Every tendon motor of a prosthetic hand drives its spool through a friction clutch that must slip at 0.22 N m, so that a snag cannot strip the gears. The hub joins that clutch to the motor's shaft, which is 3 mm in diameter, 10 mm long, and has a flat 1 mm from its axis. From the gearbox's face, a 4 mm boss stands out to 0.7 mm. The spool's cup, 10.4 mm inside, covers everything from 4.2 mm to its floor at 10.3 mm. The hub has to press and carry a 10 mm bronze plate, 1 mm thick, that turns on a 5 mm diameter, then a 0.5 mm washer that must not turn on the hub, a disc spring set to 0.5 mm, and an M5 × 0.5 nut 2.5 mm high. A hundred are made each year.

Friction works on both faces of the plate at a mean radius of about 3.8 mm. With a coefficient near 0.15, slipping at 0.22 N m takes 0.22 / (2 × 0.15 × 0.0038) = 190 N of spring force. The hub carries that force between its flange and its thread.

It is turned from stainless 303, with friction face, thread and bore in one chucking, so that the face runs true to the shaft. The 10 mm flange starts at 0.9 mm, clear of the gearbox's boss, and ends at 4.7 mm. Its thickness gives room for an M2.5 set screw, which bears on the shaft's flat; a 4 mm long screw ends level with the rim.

The 5 mm stem runs on to 9.8 mm. The stack ends at 9.2 mm, so the nut has its full thread, and 0.5 mm stays free before the cup's floor. A flat along the stem, 2.1 mm from the axis, keys the washer, so slipping cannot turn the nut. It leaves 0.6 mm of wall over the bore.

The model, in FreeCAD:

```python
"""Clutch hub. On the motor's shaft. Its nut presses a disc spring on the plate with 190 N: two faces slip at 0.22 N m, under the gearbox's 0.25."""

import FreeCAD as App
import Part
from FreeCAD import Vector

PLAY = 0.3  # how far the stem's flat runs on under the plate, so that the washer seats
LEAD_IN = 0.3
MOTOR_SHAFT_D = 3
SET_SCREW_D = 2.5
CLUTCH_D, CLUTCH_HUB, CLUTCH_SCREW_Z, STEM_FLAT, STEM_END = 10, (0.9, 4.7), 2.8, 2.1, 9.8  # along the motor's shaft, from its gearbox
CLUTCH_PLATE_T = 1
CLUTCH_NUT = (5, 0.5, 8, 2.5)
SPOOL_D = 12.4
DOG_END = CLUTCH_HUB[1] + CLUTCH_PLATE_T


def rod(d, a, b):
    """A round bar from point a to point b."""
    a, b = Vector(*a), Vector(*b)
    return Part.makeCylinder(d / 2, (b - a).Length, a, b - a)


def block(xs, ys, zs):
    """A box between pairs of x, y and z."""
    low, high = Vector(min(xs), min(ys), min(zs)), Vector(max(xs), max(ys), max(zs))
    size = high - low
    return Part.makeBox(size.x, size.y, size.z, low)


def turned(*profile):
    """Half a section in (radius, z), for a revolve about z."""
    points = [Vector(x, 0, z) for x, z in profile]
    return Part.Face(Part.makePolygon(points + points[:1]))


def cut_set_screw_hole(shape, z, d=SET_SCREW_D):
    return shape.cut(rod(d, (0, 0, z), (SPOOL_D, 0, z)))


r, stem, bore_r, (z0, z1), c = CLUTCH_D / 2, CLUTCH_NUT[0] / 2, MOTOR_SHAFT_D / 2, CLUTCH_HUB, LEAD_IN
section = turned((bore_r, z0 + c), (bore_r + c, z0), (r, z0), (r, z1), (stem, z1), (stem, STEM_END - c), (stem - c, STEM_END), (bore_r, STEM_END))
hub = section.revolve(Vector(0, 0, 0), Vector(0, 0, 1), 360)
hub = hub.cut(block((STEM_FLAT, r), (-r, r), (DOG_END - PLAY, STEM_END)))
hub = cut_set_screw_hole(hub, CLUTCH_SCREW_Z)

result = hub.removeSplitter()
Part.show(result)
```
